An owner sets the mower's cutting height with a 6 mm hexagon key from below. I need the screw that it turns.

Heights are from the outside of the body's floor, up being positive. The screw passes an 8.2 mm bore in a boss that ends at 13. An 8 x 2 O-ring sits in the boss's top 3 mm, in a seat 11.2 mm wide, and goes on from above. A 1.6 mm washer lies on the boss. The cutter's carrier comes down to 15.3 and should stop there on the screw. Its M8 x 1.25 nut, 10 mm long, travels from 23-33 to 68-78; two jam nuts, 4 mm each, stop it at the top. The ceiling is at 90. Below the floor there is room 16 mm wide and 14 deep.

Allow 40 N along the screw, either way. Wet grass below, dry inside. 20,000 a year.

The screw stays at one height while the nut climbs, so it must be held both ways. Below, a 13 mm head bears on the floor, with 0.4 mm of play; above, a clip DIN 6799 6 in a 0.75 mm groove sits on the washer. The clip is 0.7 mm thick, so its top is at 15.3 and makes the carrier's lower stop.

The O-ring comes from above and must not be cut. Between thread and seal the shank is necked to 7.2 mm, so the ring passes the groove freely, then climbs an 18° lead-in to its 8 mm land.

The thread runs from 19 to 86, enough for the nut's travel and both jam nuts. A 2 mm cone ends the screw at 88, under the ceiling. The full 45 mm takes 36 turns, but the fine slope of the thread holds the height without a lock.

Stainless 304 stands the wet grass. The head with its 5 mm deep socket is cold-headed and the thread rolled, which wastes little steel.

The model, in build123d:

```python
"""Height screw, head down. The outside of the body's floor, from which the brief counts heights, lies at z = FLOOR_Z."""

import math
from build123d import *

LEAD_IN = math.tan(math.radians(18))  # where a stem enters an O-ring, as ISO 3601-2
FLOOR_Z = 103
HEIGHT_HEAD = FLOOR_Z - 0.4
HEIGHT_BOSS = 116
HEIGHT_TIP = 191
HEIGHT_CAP, HEIGHT_SOCKET = (13, 8), (6, 5)  # head and hexagon socket as ISO 4762 M8, for a long key ISO 2936
HEIGHT_LEAD = 2  # length of the lead-in on its tip
HEIGHT_GROOVE, HEIGHT_THREAD = HEIGHT_BOSS + 1.6, HEIGHT_BOSS + 6  # where each begins
ROD_D = 8
HEIGHT_NECK, NECK_GROOVE = 7.2, (6, 0.75)  # the height screw between its seal and its thread, and the groove there for DIN 6799 6


def outline(corners, z=0.0, grow=0.0):
    """A closed line through rounded corners, moved outward by grow."""
    points = [Vector(x, y, z) for x, y, _ in corners]
    hand = math.copysign(1, sum(p.cross(q).Z for p, q in zip(points, points[1:] + points[:1])))
    turns, edges = [], []
    for k, (point, (_, _, r)) in enumerate(zip(points, corners)):
        a, b = (point - points[k - 1]).normalized(), (points[(k + 1) % len(points)] - point).normalized()
        angle = math.atan2(a.cross(b).Z, a.dot(b))
        point = point + Vector(a.Y + b.Y, -a.X - b.X, 0) * (hand * grow / (1 + a.dot(b)))
        reach = max(r + grow * math.copysign(1, angle * hand), 0.3) * math.tan(abs(angle) / 2) if r else 0
        turns.append((point - a * reach, a, point + b * reach, reach))
    for (start, way, end, reach), following in zip(turns, turns[1:] + turns[:1]):
        edges += [Edge.make_tangent_arc(start, way, end)] if reach else []
        edges.append(Edge.make_line(end, following[0]))
    return Wire(edges)


def turned(profile):
    """A body of revolution about z from corners (radius, z) or (radius, z, corner radius)."""
    return Solid.revolve(Plane.XZ * Face(outline([(*p, 0)[:3] for p in profile])), 360, Axis.Z)


r, neck, root, groove = ROD_D / 2, HEIGHT_NECK / 2, NECK_GROOVE[0] / 2, (HEIGHT_GROOVE, HEIGHT_GROOVE + NECK_GROOVE[1])
cap, face = HEIGHT_CAP[0] / 2, HEIGHT_HEAD - HEIGHT_CAP[1]
with BuildPart() as screw:  # M8; its O-ring goes on greased, over a sleeve on the thread, passes the groove freely and climbs a lead-in to its land
    add(turned([(0, face), (cap - 0.6, face), (cap, face + 0.6), (cap, HEIGHT_HEAD), (r, HEIGHT_HEAD),
                (r, HEIGHT_BOSS), (neck, HEIGHT_BOSS + (r - neck) / LEAD_IN), (neck, groove[0]), (root, groove[0]), (root, groove[1]), (neck, groove[1]), (neck, HEIGHT_THREAD),
                (r, HEIGHT_THREAD), (r, HEIGHT_TIP - HEIGHT_LEAD), (r - LEAD_IN * HEIGHT_LEAD, HEIGHT_TIP), (0, HEIGHT_TIP)]))
    with BuildSketch(Plane.XY.offset(face)):
        RegularPolygon(HEIGHT_SOCKET[0] / 2, 6, major_radius=False)
    extrude(amount=HEIGHT_SOCKET[1], mode=Mode.SUBTRACT)

result = screw.part
```
